Two of these arms carry the hood of a pool robot. The hood swings forward by 91.5 degrees and ends up lying on the nose, but its pivot is hidden below the deck.

Set the origin at the pivot, y aft and z up, with the hood shut. The pivot is a stainless pin, 4 mm across and 24 mm long, grooved at its middle, that turns with the arm in the chassis. The deck's top is at z 7.5. A slot in it, 10.2 mm wide, starts at y 11.5; the basket's well stands at y 26. Below the deck there is room down to z -28.

The hood offers two bosses that face aft at y 21.5, z 24 and z 36, with 2.3 mm pilots, and a flat wall at y 16.5 below them. Behind the bosses keep within y 30. A careless hand may put 10 N on each arm, 180 mm from the pivot. Wet, chlorinated, 40,000 a year.

A straight arm would hit the deck as it swings. I make the neck an arc about the pivot, between radii of 19 and 25 mm. It slides through the same place in the slot at every angle. At the deck's top it lies between y 17.5 and 23.8, clear of both edges. With the hood shut, the pad's foot reaches back to y 25 there, 1 mm short of the well.

From the pin a short stem goes down to the arc, which comes up behind it and ends in a pad for the two screws. A heel under the pad bears on the hood's flat wall, so the screws aren't bent by the load.

The arm is 9 mm wide, 0.6 mm clear of the slot on each side. A 10 N push gives 1,800 N·mm. With about 53 mm³ in the neck that is 34 MPa, well within PBT with 30% glass. Grooves and pockets 3 mm deep in both sides keep the walls even for moulding. The pin is pressed into a 3.96 mm hole, where its grooves hold it.

The model, in build123d:

```python
"""Hinge arm. A gooseneck about x = 0, drawn in its place in the robot: the pivot, which is the brief's origin, is at y -139, z 142.
Its heel bears on the hood's flat wall, under the two screws."""

import math
from build123d import *

WALL = 3
DRAFT = 1.0
TIGHT = 0.04
SMALL_CLEAR = 3.3
SILL_Z = 149.5
TUB_Y = -125.5
HINGE_Y = -139
HINGE_Z = 142
ARM_W = 9
ARM_SCREW_Z = (166, 178)
ARM_SEAT = -117.5
ARM_BACK = -114
CUT, KEEP = Mode.SUBTRACT, Mode.INTERSECT


def slope(angle):
    return math.tan(math.radians(angle))


def side_plane(x):
    """Sketches on it are in (y, z); it faces +x."""
    return Plane.YZ.offset(x)


def outline(points, plane=Plane.XY):
    """A closed sketch that faces along its plane. A point's third number rounds that corner."""
    face = Face(Wire.make_polygon([(p[0], p[1], 0) for p in points]))
    for x, y, radius in (p for p in points if len(p) == 3):
        face = face.fillet_2d(radius, [face.vertices().sort_by_distance((x, y, 0))[0]])
    return plane * (face if face.normal_at().Z > 0 else -face)


def disc(diameter, plane=Plane.XY, at=(0, 0)):
    return plane * Face(Wire.make_circle(diameter / 2)).translate((*at, 0))


def drafted(face, length, draft=DRAFT):
    """A sketch drawn out along its normal (against it, for a negative length), narrowing by the draft."""
    normal = face.normal_at() * math.copysign(1, length)
    plane = Plane(face.center(), z_dir=normal)
    flat = plane.to_local_coords(face if length > 0 else -face)
    flat = Face(flat.outer_wire())
    flat = flat if flat.normal_at().Z > 0 else -flat
    return plane * Solid.extrude_taper(flat, (0, 0, abs(length)), draft)


def peg(at, way, length, diameter, draft=0.0):
    """A boss or a core pin: it narrows along its way by the draft."""
    plane, tip = Plane(at, z_dir=way), diameter / 2 - length * slope(draft)
    return Solid.make_cone(diameter / 2, tip, length, plane) if draft else Solid.make_cylinder(diameter / 2, length, plane)


def slab(x, y, z):
    (x0, x1), (y0, y1), (z0, z1) = sorted(x), sorted(y), sorted(z)
    return Solid.make_box(x1 - x0, y1 - y0, z1 - z0, Plane((x0, y0, z0)))


hinge, inner, outer, heel = (HINGE_Y, HINGE_Z), 19, 25, TUB_Y + WALL
plane, step, top = side_plane(0), ARM_SCREW_Z[0] - 5, ARM_SCREW_Z[1] + 5
with BuildPart() as arm:
    add(peg((0, *hinge), (1, 0, 0), ARM_W / 2, 2 * outer, DRAFT))
    add(drafted(outline([(HINGE_Y - 3, HINGE_Z), (HINGE_Y - 3, 100), (-90, 100), (-90, step), (heel, step), (heel, HINGE_Z)], plane), ARM_W / 2), mode=KEEP)
    add(drafted(outline([(heel, SILL_Z + 2), (ARM_BACK, HINGE_Z), (ARM_BACK, top, 1.5), (ARM_SEAT, top), (ARM_SEAT, step, 1), (heel, step)], plane), ARM_W / 2))
    bay = peg((ARM_W / 2, *hinge), (-1, 0, 0), ARM_W / 2, 2 * inner, DRAFT)
    add(bay.cut(drafted(outline([(HINGE_Y - 9, HINGE_Z), (HINGE_Y - 9, 110), (HINGE_Y + 8, 110), (HINGE_Y + 8, HINGE_Z - 18), (HINGE_Y + 3, HINGE_Z - 15, 3), (HINGE_Y + 3, HINGE_Z)], plane), ARM_W / 2)), mode=CUT)
    add(peg((0, *hinge), (1, 0, 0), ARM_W / 2, 8.4, DRAFT))
    face = side_plane(ARM_W / 2)
    groove = drafted(disc(2 * outer - 4, face, hinge), -WALL).cut(drafted(disc(2 * inner + 4.2, side_plane(ARM_W / 2 - WALL), hinge), WALL)) & slab((0, 9), (HINGE_Y, -90), (100, SILL_Z + 3))
    pockets = ([(-1, -6), (-1, -22.4), (7, -21), (1, -17), (1, -6)], [(18.7, 10.5), (22.4, 3), (22.8, 16.8), (18.7, 16.8)])
    add([groove, *(drafted(outline([(HINGE_Y + y, HINGE_Z + z) for y, z in pocket], face), -WALL) for pocket in pockets)], mode=CUT)
    mirror(about=Plane.YZ)
    add([peg((-ARM_W, *hinge), (1, 0, 0), 2 * ARM_W, 4 - TIGHT), *(peg((0, ARM_SEAT, z), (0, 1, 0), 4, SMALL_CLEAR) for z in ARM_SCREW_Z)], mode=CUT)

result = arm.part
```
